- A small walking robot of 5.2 N sinks onto its belly when its power goes. This part holds the front point it lies on.
- It fits a round hole, 19.6 mm across, through a 4 mm plate, and is put in from below.
- The point itself is a steel round-head rivet: shank 3 by 4 mm, head 5.2 mm across and 1.8 mm high, head down, on the hole's axis.
- Walking, the plate's underside is 14 mm above the floor and a 10 mm obstacle must pass, so part and rivet together may reach at most 4 mm below the plate.
- Dry indoor floors.
- Needed: 20 a year.

The load pushes upward, so the part needs a shoulder under the plate rather than a grip in the hole. A flange 23 mm across bears on the underside, and a 19 mm plug fills the hole with 0.3 mm of play all round for glue.

The flange is 1.4 mm thick and slopes up to 0.8 mm at its rim, so it rides over small edges. The rivet's head sits 0.9 mm deep in a 5.8 mm recess. That leaves steel as the lowest point, 2.3 mm below the plate and inside the 4 mm allowed.

The top is dished by 1.5 mm. With a recess below and a dish above, a filament print would have a hollow over the bed either way up, so the part is sintered in PA12, which needs no supports. A 3.2 mm hole takes the rivet's shank.

CAD program (FreeCAD, mm):

```python
"""Nose skid. A dished plug in the belly's nose, on whose steel stud the robot lies down. The lower plate's underside is z = 0."""

import FreeCAD as App
import Part
from FreeCAD import Vector

PLAY = 0.3  # round the rivet's head in its recess
LEAD_IN = 0.4
PIN_SLIP = 3.2
BELLY_T = 4
SKID_R = 11.5
SKID_SEAT_R = 9.5
SKID_PROUD = 0.6
SKID_T = 1.4
STUD_HEAD_D = 5.2
STUD_HEAD_H = 1.8


def drill(at, out, d, depth, lead_in=LEAD_IN):
    """A hole with a chamfered mouth at a point, facing out."""
    tool = Part.makeCylinder(d / 2, depth, at, -out)
    return tool.fuse(Part.makeCone(d / 2 + lead_in, d / 2, lead_in, at, -out))


top = BELLY_T + SKID_PROUD
profile = [(0, -SKID_T), (SKID_R - 2, -SKID_T), (SKID_R, -0.8), (SKID_R, 0), (SKID_SEAT_R, 0), (SKID_SEAT_R, top), (7.6, top),
           (7.6, top - 0.6), (5, top - 1.1), (5, top - 1.5), (0, top - 1.5), (0, -SKID_T)]
face = Part.Face(Part.makePolygon([Vector(x, 0, z) for x, z in profile]))
skid = face.revolve(Vector(0, 0, 0), Vector(0, 0, 1), 360)
skid = skid.cut(drill(Vector(0, 0, -SKID_T), Vector(0, 0, -1), STUD_HEAD_D + 2 * PLAY, STUD_HEAD_H / 2, 0.1))
skid = skid.cut(Part.makeCylinder(PIN_SLIP / 2, SKID_T + top, Vector(0, 0, -SKID_T)))

result = skid.removeSplitter()
Part.show(result)
```
